- Rides on a linear axis's carriage and interrupts fixed slot photo sensors.
- Datum: midway between two M3 threads, 14 mm apart along the travel, in the carriage's upright side face.
- The payload's plate may lie 4 mm above the datum.
- The sensors' slots are 5 mm wide, centred 16.8 mm out from the face. They open upward at 20.5 mm below the datum and end at 29.5 mm below.
- A fixed cover lies 14 mm below the datum, out to 10 mm from the face.
- At the idle end of the stroke that end's beam stands 13 mm toward the drive end from the datum; at the drive end the other stands 35 mm that way. Each must trip 1 mm past the stroke and stay blocked through 19 mm of overrun.
- Up to 2 m/s, dusty air. 300 a year.

The flag has to step out over a fixed cover and drop into a narrow slot, which two bends in one strip of sheet can do. It is laser-cut from 0.8 mm DC01, folded and zinc-plated.

The vane runs from 14 to 34 mm along the travel, so each edge trips its limit 1 mm past the stroke. Its 20 mm length covers the remaining 18 mm of overrun.

The sheet hangs in the middle of the slot with 2.1 mm each side. It dips 7 mm into it and stops 2 mm above its floor.

The tab on the carriage is 22 mm wide for the two screws and ends 3.5 mm above them, just under the payload's plate. From there the arm narrows to 11 mm. It crosses 8.7 mm above the cover.

The model, in CadQuery:

```python
"""Sensor flag."""

import cadquery as cq

BODY_W = 135
HALF_W = BODY_W / 2
CARRIAGE_W = 115
FLAG_SCREW_X = 7
SENSOR_OUT = 13.6
FLAG_T, FLAG_R, FLAG_W, FLAG_TAB_W = 0.8, 0.8, 11, 22
FLAG_TOP, FLAG_TAB_H, FLAG_ARM = 3.5, 6.5, 4.5  # tab above the screws, its height, arm below the screws
FLAG_OUT = HALF_W + SENSOR_OUT / 2 - CARRIAGE_W / 2 + FLAG_T / 2
VANE_FROM, VANE_TO, VANE_TOP, VANE_STEP, VANE_TIP = 14, 34, 13, 19, 27.5  # along x, to stay in the beam through an overrun; below the screws
CLEARANCE = {3: 3.4, 4: 4.5, 5: 5.5}
SIDES = (-1, 1)


def folded():
    """The section of a folded sheet."""
    outer = FLAG_R + FLAG_T
    return (
        cq.Workplane("YZ")
        .moveTo(0, FLAG_TOP)
        .vLineTo(FLAG_R - FLAG_ARM)
        .tangentArcPoint((outer, -outer))
        .hLineTo(FLAG_OUT - outer)
        .tangentArcPoint((FLAG_R, -FLAG_R))
        .vLineTo(-VANE_TIP)
        .hLineTo(FLAG_OUT)
        .vLineTo(-FLAG_ARM - outer)
        .tangentArcPoint((-outer, outer))
        .hLineTo(outer)
        .tangentArcPoint((-FLAG_R, FLAG_R))
        .vLineTo(FLAG_TOP)
        .close()
    )


def flag_outline():
    """In x and z, from the screws."""
    tab_foot = FLAG_TOP - FLAG_TAB_H
    return [(-FLAG_TAB_W / 2, FLAG_TOP), (-FLAG_TAB_W / 2, tab_foot), (-FLAG_W / 2, tab_foot), (-FLAG_W / 2, -VANE_STEP),
            (VANE_FROM, -VANE_STEP), (VANE_FROM, -VANE_TIP), (VANE_TO, -VANE_TIP), (VANE_TO, -VANE_TOP),
            (FLAG_W / 2, -VANE_TOP), (FLAG_W / 2, tab_foot), (FLAG_TAB_W / 2, tab_foot), (FLAG_TAB_W / 2, FLAG_TOP)]


outline = cq.Workplane("XZ").polyline(flag_outline()).close().extrude(FLAG_OUT, both=True)

flag = (
    folded()
    .extrude(VANE_TO, both=True)
    .intersect(outline)
    .faces("<Y")
    .workplane(origin=(0, 0, 0))
    .pushPoints([(end * FLAG_SCREW_X, 0) for end in SIDES])
    .hole(CLEARANCE[3])
)

result = flag
```
